One hundred a year are needed of the link that turns a robot's forearm about its elbow. The elbow motor's output face is 47 mm across, with a 16 mm spigot 2 mm high, a 3 mm dowel and six M4 threads on a 40 mm circle; a cover leaves 8.5 mm of room in front of it. The forearm's centre line lies 28 mm behind that face, square to the elbow axis. On that line sits the forearm's actuator, 52 mm across, its rear face 70 mm from the axis, with four M3 threads on a 36 mm circle and a cable that leaves through its 7 mm bore. The elbow's housing has a 31 mm radius about the axis and must be cleared. The elbow's motor can load the forearm with 37 N·m about the elbow axis. Sideways to it the shoulder's motor can do more: its 110 N·m, on a straight arm that is stopped at the wrist, 457 mm from the shoulder and 212 mm from the elbow, put 110 × 212 / 457 = 51 N·m on the elbow.

Two faces at right angles, 28 mm apart sideways, ask for an angle: a cheek on the motor's output and a floor behind the actuator, both 8 mm thick. It is sawn from 6061-T6 angle section and milled round each leg, which removes far less metal than a solid block.

The cheek is a 51 mm round head on a 26 mm neck. Sideways load is the worse one. At the outermost screw hole about 24 mm of width is left, so 51,000 / (24 × 8² / 6) = 199 N/mm², against about 240 at yield: it holds, with a fifth in hand. About the elbow axis, the floor's root is twisted, to at most √3 × 37,000 / (0.27 × 26 × 8²) = 143 N/mm².

The M4 heads sink 4 mm into the cheek and end flush, which keeps the bracket within the room under the cover. The floor's inner face lies 62 mm from the axis, 31 mm clear of the housing. Its countersunk M3 screws go in from that side, round a 7 mm cable hole.

CAD program (FreeCAD, mm):

```python
"""Elbow bracket."""

import FreeCAD as App
import Part
from FreeCAD import Vector
from math import cos, hypot, radians, sin, sqrt

CLEAR = {2: 2.4, 3: 3.4, 4: 4.5, 5: 5.5, 6: 6.6}
HEAD_D = {2: 3.8, 3: 5.5, 4: 7, 5: 8.5, 6: 10}
SINK = 2.24  # the head of a countersunk screw, in thread diameters; every screw in metal is set in medium thread locker
REDUCER = 20
OUT_D = 47
OUT_PCD = 40
OUT_SCREW = 4
SPIGOT_D = 16
DOWEL_D = 3
TONGUE_T = 16
TONGUE_AT = REDUCER + TONGUE_T / 2  # from the output face to the middle of the limb
CHEEK_T = 8
ELBOW_FLOOR = 70
SERVO_BORE = 7
TWIST_D = 52
TWIST_REAR_PCD = 36
UP = Vector(0, 0, 1)
DOWN = Vector(0, 0, -1)
LEFT = Vector(1, 0, 0)


def circle_of(d, count, z=0, start=0):
    return [Vector(d / 2 * cos(radians(a)), d / 2 * sin(radians(a)), z) for a in (start + 360 * k / count for k in range(count))]


def drill(points, way, d, depth):
    return [Part.makeCylinder(d / 2, depth, p, way) for p in points]


def sink(points, way, depth, size=3):
    """Countersunk holes."""
    heads = [Part.makeCone(SINK * size / 2, CLEAR[size] / 2, (SINK * size - CLEAR[size]) / 2, p, way) for p in points]
    return drill(points, way, CLEAR[size], depth) + heads


def eye(radius, neck, length, blend):
    """A round head on a neck that runs along x."""
    cy = neck + blend
    cx = sqrt((radius + blend) ** 2 - cy ** 2)
    k = radius / (radius + blend)
    # the middle of the blend lies halfway between the directions to its two ends
    dx, dy = -cx / (radius + blend), -cy / (radius + blend) - 1
    mx, my = cx + blend * dx / hypot(dx, dy), cy + blend * dy / hypot(dx, dy)
    edges = [
        Part.LineSegment(Vector(length, -neck, 0), Vector(length, neck, 0)),
        Part.LineSegment(Vector(length, neck, 0), Vector(cx, neck, 0)),
        Part.Arc(Vector(cx, neck, 0), Vector(mx, my, 0), Vector(k * cx, k * cy, 0)),
        Part.Arc(Vector(k * cx, k * cy, 0), Vector(-radius, 0, 0), Vector(k * cx, -k * cy, 0)),
        Part.Arc(Vector(k * cx, -k * cy, 0), Vector(mx, -my, 0), Vector(cx, -neck, 0)),
        Part.LineSegment(Vector(cx, -neck, 0), Vector(length, -neck, 0)),
    ]
    return Part.Face(Part.Wire([e.toShape() for e in edges]))


def output_holes(thickness, head_room):
    """What a piece needs to sit on a module's output: the pilot, six screws and the dowel."""
    return (drill([Vector(0, 0, 0)], UP, SPIGOT_D + 0.05, thickness)
            + drill(circle_of(OUT_PCD, 6), UP, CLEAR[OUT_SCREW], thickness)
            + drill([Vector(0, OUT_PCD / 2, 0)], UP, DOWEL_D + 0.1, thickness)
            + drill(circle_of(OUT_PCD, 6, thickness), DOWN, HEAD_D[OUT_SCREW] + 0.5, head_room))


def servo_holes(origin, pcd, depth):
    """Four countersunk screws and the cable's way; origin lies on the side of the screw heads."""
    points = [origin + Vector(0, p.x, p.y) for p in circle_of(pcd, 4, 0, 45)]
    return sink(points, LEFT, depth) + drill([origin], LEFT, SERVO_BORE, depth)


def angle_bracket(floor, floor_r, neck, middle):
    """A cheek on a module's output, and a floor square to it on the limb's middle line, which runs along x at z = -middle."""
    head, far = OUT_D / 2 + 2, floor_r + middle
    cheek = eye(head, neck, floor, 8).extrude(UP * CHEEK_T)

    half = [(neck, 1), (neck, -1), (floor_r, 16 - middle), (floor_r, -far)]
    corners = half + [(-y, z) for y, z in reversed(half)]
    x = floor - CHEEK_T
    outline = Part.makePolygon([Vector(x, y, z) for y, z in corners + corners[:1]])
    base = Part.Face(outline).extrude(Vector(CHEEK_T, 0, 0))
    for z, r in ((16 - middle, 20), (-far, floor_r - 0.5)):
        # the edges along x have their centres halfway through the floor
        edges = [e for e in base.Edges
                 if abs(e.CenterOfMass.x - (x + CHEEK_T / 2)) < 0.01 and abs(e.CenterOfMass.z - z) < 0.01
                 and abs(abs(e.CenterOfMass.y) - floor_r) < 0.01]
        base = base.makeFillet(r, edges)

    return cheek.fuse(base).removeSplitter().cut(output_holes(CHEEK_T, 4))


bracket = angle_bracket(ELBOW_FLOOR, TWIST_D / 2 - 2, 13, TONGUE_AT)
bracket = bracket.cut(servo_holes(Vector(ELBOW_FLOOR - CHEEK_T, 0, -TONGUE_AT), TWIST_REAR_PCD, CHEEK_T))

result = bracket.removeSplitter()
Part.show(result)
```
